This spring holds a 296 g device on a 35 mm top-hat rail: it stands on the rail's upper edge and pushes the device's base upward, so that a lower hook stays behind the other lip. Taking the middle of that edge as zero, the base bears down on it with noses 3.1 mm up, 4 to 5.2 mm either side of the centre, guides it between walls at ±3 mm from 4.4 mm upward, and offers a catch 1.8 mm wide with its upper face at 14.05 mm. The room is 1.5 mm deep, 45 mm wide and 16.9 mm high, but only 3 mm high beyond 13.6 mm either side of the centre. At rest it should press with at least 10 N, and it must yield another 1.3 mm by hand below 40 N; 500,000 a year, in cabinets from -25 to 60 °C.

A room 1.5 mm deep suits a flat bent wire: 1.4 mm stainless spring wire, formed in one plane with no cut-out or second piece.

The middle is a narrow loop of 2 mm centre-line radius with sides 9 mm long. It snaps over the catch, and on the rail its sides stand 0.3 mm clear of the guide walls. At the foot of each side the wire turns outward into a leg 16.5 mm long that slopes 9.8° down when free and about 6° on the rail, so only the tips, about 20 mm from the centre, stand on the rail. Each leg rocks on its nose, and the loop resists as a spring. This uses the width, where there is room, to gain travel in little height.

I estimate 13 N at rest and 30 N when pushed down, both to be tested. The program draws the free shape. A wire bent to the shape it takes on the rail, with upright sides and legs at 6°, would only touch noses and rail: 0 N at rest, where 10 N is needed. The rate is 17 N / 1.3 mm = 13 N/mm, so the free legs slope enough for the tips, with the legs against the noses, to reach 1 mm below the rail's edge: 1 mm × 13 N/mm = 13 N. The sides lean in by 1.5°, which brings the foot of each 0.2 mm nearer the centre, so that the loop still clears the guide walls as it opens. At 30 N each tip carries 15 N on a lever of 16 mm from the nose's inner edge, where the sloping leg bears: 240 N mm / 0.269 mm³ = 892 MPa. The same moment runs on into the loop, where the tight bend adds about a third; hard-drawn spring wire can take that.

The part in CadQuery (millimetres):

```python
"""Rail spring in its free shape; on the rail its legs are pushed up and its loop opens.

X runs to the right and Y up. The origin is the centre of the loop's bend, which sits about 13.4 mm above the rail's upper edge.
"""

import math

import cadquery as cq

RAIL_WIRE, RAIL_BEND_R, LOOP_LENGTH, LEG_LENGTH = 1.4, 2, 9, 16.5
LEG_ANGLE = 9.8  # about 6 on the rail; the difference gives the force at rest
SIDE_ANGLE = 1.5  # the loop's sides lean in toward their feet, and come upright on the rail

angle, lean = math.radians(LEG_ANGLE), math.radians(SIDE_ANGLE)
bend_x = RAIL_BEND_R * math.cos(lean)
bend_y = -RAIL_BEND_R * math.sin(lean)
foot_x = bend_x - LOOP_LENGTH * math.sin(lean)
foot_y = bend_y - LOOP_LENGTH * math.cos(lean)
knee_x = foot_x + RAIL_BEND_R * (math.cos(lean) - math.sin(angle))
knee_y = foot_y - RAIL_BEND_R * (math.sin(lean) + math.cos(angle))
tip_x = knee_x + LEG_LENGTH * math.cos(angle)
tip_y = knee_y - LEG_LENGTH * math.sin(angle)

path = (
    cq.Workplane("XY")
    .moveTo(-tip_x, tip_y)
    .lineTo(-knee_x, knee_y)
    .tangentArcPoint((-foot_x, foot_y), relative=False)
    .lineTo(-bend_x, bend_y)
    .threePointArc((0, RAIL_BEND_R), (bend_x, bend_y))
    .lineTo(foot_x, foot_y)
    .tangentArcPoint((knee_x, knee_y), relative=False)
    .lineTo(tip_x, tip_y)
    .wire()
)

leg_end = cq.Plane(
    origin=(-tip_x, tip_y, 0),
    xDir=(0, 0, 1),
    normal=(math.cos(angle), math.sin(angle), 0),
)
spring = cq.Workplane(leg_end).circle(RAIL_WIRE / 2).sweep(path)

result = spring
```
